Under a mobile robot's base plate, each sprung drive wheel slides on two upright rods. This part holds the rods' feet. Datum: midway between the rods, x toward the wheel, z from the floor.

- Rods at y = ±40, with shoulders at z = 34 and spigots 7.96 mm across and 2.5 long; an M5 screw enters each from below.
- Base plate underside at z = 105, with M5 threads at x = -8 and 14, y = ±79, and 4 mm dowels at x = 3, y = ±79. The dowels' spacing scatters by 0.15.
- The sliding carrier, 35 wide in x and 112 long, comes down to z = 37 with its screw heads.
- The motor begins at x = 27. Its cable leaves toward -x, at z = 60 at the lowest.
- Loads at the two rods' feet together: 170 N along x, 125 N along y, 106 N down.
- Screw heads included, 25 mm must stay free above the floor.
- Two per robot, 2,000 a year.

A folded channel reaches from the base plate down to the rods and leaves both ends open for axle and cable. I cut it from 3 mm S235 by laser and fold it: floor, two walls and two flanges. It is 132 mm long outside, which leaves 7 mm at each end of the carrier, and 48 mm wide, which stops 3 mm short of the motor.

The force along y bends the walls. Taken as cantilevers, each sees 62.5 N x 72 mm on a section of 48 x 3 mm, about 63 MPa. A lip along the edge away from the wheel stiffens the floor. It ends at z = 50, below the cable at its lowest.

The rod seats are reamed to 8 mm, since they set how true the wheel slides. One dowel hole is reamed round. The other is a slot 5 mm long in the line of the dowels, which takes up the scatter in their spacing.

The part in CadQuery (millimetres):

```python
"""Motor well."""

import cadquery as cq


def corners(x, y, about=(0, 0)):
    return [(about[0] + i * x, about[1] + j * y) for i in (1, -1) for j in (-1, 1)]


PLATE_T = 3
CLEAR = {3: 3.4, 4: 4.5, 5: 5.5, 6: 6.6}  # ISO 273, medium
HEIGHT = 317
BASE_Z = 105
WELL_Z, WELL_W, WELL_L = 31, 48, 132
WELL_FLANGE, WELL_LIP = 23, 19
WELL_HOLE_X = 3
WELL_HOLE_Y = 79
DOWEL_D = 4
WELL_HOLES, DOWEL_HOLES = corners(11, WELL_HOLE_Y, (WELL_HOLE_X, 0)), [(WELL_HOLE_X, way * WELL_HOLE_Y) for way in (-1, 1)]
DOWEL_SEAT, DOWEL_SLOT = DOWEL_HOLES  # the round hole sets the place, and the slot only the turn
DOWEL_SLOT_L = 5  # along the line of the dowels
ROD_Y = 40
ROD_SEAT = 8
ROD_HOLES = [(0, -ROD_Y), (0, ROD_Y)]


def bent(sheet, inside, outside):
    """Folded sheet with its bends rounded; the points are the middles of the sharp edges."""
    for points, radius in ((inside, PLATE_T), (outside, 2 * PLATE_T)):
        spots = [cq.Vector(*point) for point in points]
        sheet = sheet.edges().filter(
            lambda e: any((e.Center() - spot).Length < 0.01 for spot in spots)
        ).fillet(radius)
    return sheet


def hat(width, foot, foot_z, crown_z, thickness, length):
    """Folded hat of that outer width; foot_z and crown_z are the undersides of feet and crown."""
    outer, toe = width / 2, width / 2 + foot
    inner = outer - thickness
    foot_top, crown_top = foot_z + thickness, crown_z + thickness
    sheet = (
        cq.Workplane("YZ")
        .workplane(offset=-length / 2)
        .polyline([
            (-toe, foot_z), (-outer, foot_z), (-outer, crown_z),
            (outer, crown_z), (outer, foot_z), (toe, foot_z),
            (toe, foot_top), (inner, foot_top), (inner, crown_top),
            (-inner, crown_top), (-inner, foot_top), (-toe, foot_top),
        ])
        .close()
        .extrude(length)
    )
    return bent(
        sheet,
        [(0, way * y, z) for way in (-1, 1) for y, z in ((outer, foot_z), (inner, crown_top))],
        [(0, way * y, z) for way in (-1, 1) for y, z in ((inner, foot_top), (outer, crown_z))],
    )


def holes(points, d):
    """Cutters for round holes right through."""
    return cq.Workplane("XY").pushPoints(points).circle(d / 2).extrude(HEIGHT)


inner, floor = -WELL_W / 2, WELL_Z + PLATE_T
relief = 2 * PLATE_T + 1.5
lip_l = WELL_L - 2 * relief

# stiffening lip
lip = (
    cq.Workplane("XZ")
    .workplane(offset=-lip_l / 2)
    .polyline([
        (0, WELL_Z), (inner, WELL_Z), (inner, WELL_Z + WELL_LIP),
        (inner + PLATE_T, WELL_Z + WELL_LIP), (inner + PLATE_T, floor), (0, floor),
    ])
    .close()
    .extrude(lip_l)
)
lip = bent(lip, [(inner + PLATE_T, 0, floor)], [(inner, 0, WELL_Z)])

dowel_slot = (
    cq.Workplane("XY")
    .pushPoints([DOWEL_SLOT])
    .slot2D(DOWEL_SLOT_L, DOWEL_D, 90)  # H9 across
    .extrude(HEIGHT)
)

well = (
    hat(WELL_L, WELL_FLANGE, BASE_Z - PLATE_T, WELL_Z, PLATE_T, WELL_W)
    .cut(cq.Workplane("XY").box(2 * relief, 2 * WELL_L, 2 * relief).translate((inner, 0, WELL_Z)))
    .union(lip)
    .cut(holes(WELL_HOLES, CLEAR[5]))
    .cut(holes([DOWEL_SEAT], DOWEL_D))  # H7
    .cut(dowel_slot)
    .cut(holes(ROD_HOLES, ROD_SEAT))  # H7
)

result = well
```
